When a robot is set up, its turning base has to be brought to zero by eye, to within 1 degree. A pointer on the turret is lined up with a mark on the fixed drive below.

- The turret has a flat upright face 237 mm from the turning axis. It is flat from the underside up to 35 mm.
- That face has two M5 threads, 36 mm apart and 18 mm above the underside, one on each side of the zero line.
- The fixed drive's top lies 8 mm below the turret's underside. Its edge is at a radius of 240 mm and bears the mark.
- The pointer must never touch the drive as the turret turns.
- There is no load but a knock from a tool. The air is dusty.
- Production: 40 a year.

A small flat plate is enough. It is laser-cut from 3 mm DC01 and blackened, 60 mm wide and 36 high, with 4 mm corners. At 3 mm it survives a knock, and it fills the radius from 237 to 240 mm, so its outer face stands level with the drive's edge and the mark is seen without parallax.

It reaches 6 mm below the turret's underside, which leaves 2 mm to the drive. A notch in the lower edge, 4 mm wide and 12 deep, stands over the mark. On a radius of 240 mm, 4 mm is 0.95 degrees, so a mark that is seen below the notch, between the lines of its sides, is within the tolerance, and one under its middle is well inside it.

Two 5.5 mm holes take the M5 screws. Their half millimetre of play allows a small correction, about 0.1 degrees, before tightening.

The part in CadQuery (millimetres):

```python
"""Zero vane."""

import cadquery as cq

CLEAR = {3: 3.4, 4: 4.5, 5: 5.5, 6: 6.6, 8: 9, 10: 11, 12: 13.5, 16: 17.5, 20: 22}
VANE = (60, 36, 3)
VANE_TOP = 30
VANE_SCREWS = [(18, 18), (-18, 18)]

width, height, thickness = VANE
vane = (
    cq.Workplane("XY", origin=(0, VANE_TOP - height / 2, 0))
    .box(width, height, thickness, centered=(True, True, False))
    .edges("|Z")
    .fillet(4)
    .faces(">Z")
    .workplane(origin=(0, 0, 0))
    .pushPoints([(0, VANE_TOP - height)])
    .slot2D(24, 4, 90)
    .cutThruAll()
    .pushPoints(VANE_SCREWS)
    .hole(CLEAR[5])
)

result = vane
```
